This is the door of an electrical cabinet under a welding table. It closes an opening 710 mm wide and 450 mm high in a 1.5 mm front panel, and lies on the panel's outside.

From the middle of the opening: two weld-on lift-off hinges, 12 mm in diameter, have their axis 377 mm to the right, 200 mm above and below. A quarter-turn lock with an M19 barrel, 16 mm across flats, sits 328 mm to the left at mid-height; its cam reaches 35 mm. An emergency stop's edge is 36 mm left of the opening. Two steel tabs, 30 x 20 x 3 mm, are welded flat side up to the door's back, 320 mm to the left and right and 2 mm below the opening's upper edge, and stand 20 mm into the cabinet. An M5 earth stud with a 13 mm flange is welded to the back too, 300 mm to the right and 60 mm down. The hinge pins are 22 mm long. The door also carries two louvred air filters, 150 mm square, each with four M4 screws on a 105 mm square and a mat of 114 mm diameter. The fan, 135 m³/h, is high on another wall. Dusty shop, 60 a year.

I make it a flat sheet, 740 x 480 mm, so it laps the opening by 15 mm all round and stays clear of the stop button. On the right it ends 1 mm short of the hinge barrels. It has no folded edges, so I use 2 mm DC01 steel.

It weighs about 5.3 kg. Hung 377 mm from its middle on hinges 400 mm apart, it pulls on each with about 50 N, which the welds hold easily.

The lock hole is 19.2 mm with two flats 16.2 mm apart, so the barrel can't turn. The cam reaches 8 mm behind the panel. It doesn't keep the door from being lifted; the tabs do, as they meet the opening's edge after 2 mm, long before the hinge pins let go.

With the fan high, the filters go low, 130 mm below the middle and 100 mm to each side, so air crosses the cabinet. Each has a 108 mm hole, smaller than the mat so that the sheet holds it. Air passes at about 2 m/s.

Laser cut, edges broken, hinges, tabs and earth stud welded on, then powder coated with the stud and its flange masked. Coated hinges are no sure earth, so a wire from the stud earths the door.

The model, in OpenSCAD:

```openscad
// Door.

$fn = 192;

CLEAR_M4 = 4.5;
DOOR_W = 740;
DOOR_H = 480;
DOOR_T = 2;
DOOR_R = 10;
LOCK_U = -328;
LOCK_D = 19;
LOCK_FLAT = 16;
FAN_HOLES = 105;
AIR_WAY = 114;
DOOR_FILTERS = [[-100, -130], [100, -130]];

module plate(w, h, r) {
    offset(r)
        square([w - 2 * r, h - 2 * r], center = true);
}

module filter_screws() {
    for (x = [-1, 1], y = [-1, 1])
        translate([x * FAN_HOLES / 2, y * FAN_HOLES / 2])
            circle(d = CLEAR_M4);
}

module air_ways(places) {
    for (at = places)
        translate(at) {
            circle(d = AIR_WAY - 6);
            filter_screws();
        }
}

module keyhole() {
    translate([LOCK_U, 0])
        intersection() {
            circle(LOCK_D / 2 + 0.1);
            square([2 * LOCK_D, LOCK_FLAT + 0.2], center = true);
        }
}

module door() {
    linear_extrude(DOOR_T)
        difference() {
            plate(DOOR_W, DOOR_H, DOOR_R);
            keyhole();
            air_ways(DOOR_FILTERS);
        }
}

door();
```
